Output flange for a robot's wrist joint: it takes the reducer's torque, 54 N m at peak, into the next link, and keeps coolant out. Ninety a year. Zero is the face where the next link meets it; positive runs into the joint.

- Reducer output at +7: 45 mm bore, twelve M3 threads 11 mm deep on a 53 mm circle, the first at 15°.
- Housing: 80 mm bore from +3, standing still while the flange turns; 87 mm outside.
- Motor-shaft bearing, 37 × 7 mm, from +2 to +9; its outer ring must slide in.
- Cable tube: 17.04 mm end, pressed in from −2 to +1.
- Next link: 72 mm socket, 9 mm deep, with six radial M3 screws at −4, the first at 30°, and a 3 mm dowel at 0° on a 33 mm radius.

All the fits are round and must share one axis, so this is turned from a 6061 slug in two chuckings.

Toward the link I make a spigot of 71.93 mm, 8.5 mm long, so that it never bottoms in the socket. Its wall is 6 mm, enough for the radial M3 threads and the dowel. The peak torque puts 54 / (0.036 × 6) = 250 N on each radial screw if friction gives nothing, and 54 / (0.0265 × 12) = 170 N on each reducer screw. Those twelve go in from inside the spigot, where their heads are hidden.

Toward the reducer a 44.99 mm pilot centres the flange, and inside it lies the bearing's 37.01 mm sliding seat. The middle is 3 mm thick, with a 17 mm hole for the tube's press fit.

The 85 mm rim stands 1 mm off the housing's end. Behind it a 79.7 mm land runs 0.15 mm clear in the housing's bore. A 2 mm groove there squeezes a 1.5 mm O-ring to 1.3 mm, light enough to turn easily.

That ring seals only the turning gap. Put together dry, the joint to the link lets coolant creep through the bare metal face at zero, or in under the heads of the six radial screws, then along their threads or round the spigot's end, into the spigot's hollow and on up the cable tube. So the link goes on with a thin unbroken bead of silicone sealant on the face, and the six screws go in with threadlocker and are tightened while the bead is wet. Then I have their heads covered with sealant too, because they sit behind the face's bead and threadlocker doesn't close the way round the spigot's end. It is wiped flush, so that the link's band still closes over them. Whenever the link comes off, the sealant is cleaned away and renewed.

CAD program (CadQuery, mm):

```python
"""Small flange."""

from math import radians, tan
import cadquery as cq

# the coupling
SEAT, HOLLOW, DEEP, COUNT = 36, 30, 9, 6
SPIGOT_PLAY = 0.035
SPIGOT_SHORT = 0.5
DOWEL = 3
LEAD_IN = 0.5
PIN_GRIP = 0.03  # a pressed dowel's hole is reamed this much under size

R_NOSE, NOSE = 43.5, 3
GEAR_R, GEAR_Z = 40, 7
M = 3
OUT_BOLTS, OUT_BOLT_R = 12, 26.5
FLEX_R = 21.5
BEARING_R, BEARING_Z = 37 / 2, GEAR_Z - 5
TUBE_R = 9
SEAL_GROOVE, SEAL_SQUEEZED, SEAL_GAP = (1, 3), 1.3, 0.15  # the output's O-ring
FLANGE_FLOOR = -2
PILOT_PLAY = 0.005  # on the radius, at each pilot between reducer and wave generator: in all the cam stands under 0.02 off the gear's axis
CLEARANCE = 3.4


def contour(*points):
    """A closed outline; a third number at a corner chamfers it."""
    corners = []
    for before, p, after in zip(points[-1:] + points[:-1], points, points[1:] + points[:1]):
        here = cq.Vector(*p[:2])
        if len(p) > 2:
            corners += [here + (cq.Vector(*q[:2]) - here).normalized() * p[2] for q in (before, after)]
        else:
            corners.append(here)
    return cq.Workplane("XZ").polyline(corners).close()


def flange_section():
    end, spigot = SPIGOT_SHORT - DEEP, SEAT - SPIGOT_PLAY
    seat, z = BEARING_R + PILOT_PLAY, BEARING_Z
    hole, pilot, rim = TUBE_R - 0.5, FLEX_R + 1 - PILOT_PLAY, R_NOSE - 1
    land, floor = GEAR_R - SEAL_GAP, GEAR_R - SEAL_SQUEEZED
    g0, g1 = (NOSE + g for g in SEAL_GROOVE)
    return contour(
        (hole, FLANGE_FLOOR), (HOLLOW, FLANGE_FLOOR),
        (HOLLOW, end, LEAD_IN), (spigot, end, LEAD_IN), (spigot, 0),
        (rim, 0, 0.3), (rim, NOSE - 1, 0.3), (land, NOSE - 1),
        (land, g0), (floor, g0), (floor, g1), (land, g1),
        (land, GEAR_Z, 0.3), (pilot, GEAR_Z),
        (pilot, GEAR_Z + 2, LEAD_IN), (seat, GEAR_Z + 2, LEAD_IN), (seat, z),
        (seat - 2, z), (seat - 2, z - 1), (hole, z - 1, 0.3),
    )


def flange():
    """Output flange: spigot, the seal's groove, the reducer's pilot and the sliding seat of the motor shaft's lower bearing."""
    piece = flange_section().revolve(360, (0, 0), (0, 1))

    # reducer screws
    piece = piece.cut(
        cq.Workplane("XY", origin=(0, 0, FLANGE_FLOOR - 0.5))
        .polarArray(OUT_BOLT_R, 180 / OUT_BOLTS, 360, OUT_BOLTS)
        .circle(CLEARANCE / 2)
        .extrude(GEAR_Z - FLANGE_FLOOR + 1)
    )

    # radial screws: threads are plain, at the major diameter
    screw = (
        cq.Workplane("YZ", origin=(HOLLOW - 1, 0, (1 - DEEP) / 2))
        .circle(M / 2)
        .extrude(SEAT - HOLLOW + 2)
    )
    for k in range(COUNT):
        piece = piece.cut(screw.rotate((0, 0, 0), (0, 0, 1), (180 + 360 * k) / COUNT))

    # dowel hole with its drill point
    r, depth = (DOWEL - PIN_GRIP) / 2, 5
    dowel = (
        cq.Workplane("XZ", origin=((SEAT + HOLLOW) / 2, 0, SPIGOT_SHORT - DEEP))
        .polyline([(0, -0.02), (r, -0.02), (r, depth), (0, depth + r * tan(radians(31)))])
        .close()
        .revolve(360, (0, 0), (0, 1))
    )
    return piece.cut(dowel)


# When the link goes on, silicone sealant closes the face at zero and covers the heads of the tightened radial screws
result = flange()
```
